Design the face on which a robot carries its tools.

- Tool side: ISO 9409-1-160-6-M10, that is six M10 threads on a 160 mm circle, a 100 mm H7 pilot bore, a 10 mm H7 dowel hole on the same circle and 200 mm outside diameter.
- Robot side: a reducer's output, 138 mm across, with twelve M8 threads on a 120 mm circle. Its end face is 22 mm behind the tool face.
- A 5 mm gauge pin from the housing behind, 100 mm off the axis, must find the zero angle.
- Load: tools of up to 150 kg, 1,500 N m of peak twist.
- Tools are changed on site, so the threads are used again and again.
- 400 a year.

Two bolt circles must share 22 mm of depth. The M8 screws go in from the tool side, in 14 mm counterbores that leave 13 mm under the heads. The heads then lie 1 mm below the tool face. The counterbores span radii of 53 to 67 mm, between the pilot bore's edge at 50 and the M10 threads at 75, so neither is cut.

The flange is turned from 42CrMo4, because its threads must survive many tool changes, and then drilled on a mill. Behind, a 5 mm recess centres it on the reducer. That makes the rim 27 mm thick, and the M10 threads, 18 mm deep, stay blind.

Peak twist puts 1,500 / (12 x 0.06) = 2.1 kN on each M8 screw, which friction under a fully tightened class 12.9 screw carries. The gauge pin's hole falls on the rim and becomes a half-round notch. A 50 mm bore lightens the middle.

The model, in FreeCAD:

```python
"""Tool flange."""

import math
import FreeCAD as App
import Part
from FreeCAD import Vector

CLEARANCE = {3: 3.2, 4: 4.5, 5: 5.5, 6: 6.6, 8: 9, 10: 11, 12: 13.5, 16: 17.5, 20: 22, 24: 26}
LEAD_IN = 0.8


def polar(radius, angle):
    return radius * math.cos(math.radians(angle)), radius * math.sin(math.radians(angle))


def ring(z, circle, count, start=0.5):
    """The points of a bolt circle."""
    return [Vector(*polar(circle / 2, (k + start) * 360 / count), z) for k in range(count)]


FLANGE_X = 210
WRIST_PIN = 5
RV5_OUT_D, RV5_HEIGHT, RV5_OUT_BOLTS = 138, 44, (120, 12, 8)  # axes 5 and 6
PILOT_L = 5  # depth of the recess that centres a reducer's output
A6_SEAT_X = 144
A6_MASTER_R = 100
FLANGE_D, FLANGE_T, FLANGE_PILOT_D, FLANGE_PILOT_L, FLANGE_GRIP = 200, FLANGE_X - A6_SEAT_X - RV5_HEIGHT, 100, 10, 13
FLANGE_BORE = 50
FLANGE_HOLES = ring(0, 160, 6)
FLANGE_DOWEL = [Vector(80, 0, 0)]
A6_OUT_HOLES = ring(0, *RV5_OUT_BOLTS[:2])


def drill(points, d, depth):
    """Cylinders that go up from the points."""
    return [Part.makeCylinder(d / 2, depth, p) for p in points]


def turn(profile):
    """Revolves (radius, height) points about z."""
    points = [Vector(r, 0, z) for r, z in profile]
    face = Part.Face(Part.makePolygon(points + points[:1]))
    return face.revolve(Vector(0, 0, 0), Vector(0, 0, 1), 360)


radius, back = FLANGE_D / 2, FLANGE_T + PILOT_L
pilot_r, seat_r, bore_r = FLANGE_PILOT_D / 2, RV5_OUT_D / 2, FLANGE_BORE / 2

flange = turn([
    (bore_r, FLANGE_PILOT_L),
    (pilot_r, FLANGE_PILOT_L),
    (pilot_r, LEAD_IN),
    (pilot_r + LEAD_IN, 0),
    (radius - 1, 0),
    (radius, 1),
    (radius, back - 1),
    (radius - 1, back),
    (seat_r + LEAD_IN, back),
    (seat_r, back - LEAD_IN),
    (seat_r, FLANGE_T),
    (bore_r, FLANGE_T),
])

flange = flange.cut(
    drill(FLANGE_HOLES, 10, 18)
    + drill(FLANGE_DOWEL, 10, 12)
    + drill(A6_OUT_HOLES, CLEARANCE[RV5_OUT_BOLTS[2]], FLANGE_T)
    + drill([Vector(0, A6_MASTER_R, 0)], WRIST_PIN, back)
)
# Room for the screw heads
flange = flange.cut(drill(A6_OUT_HOLES, 14, FLANGE_T - FLANGE_GRIP))

result = flange
Part.show(result)
```
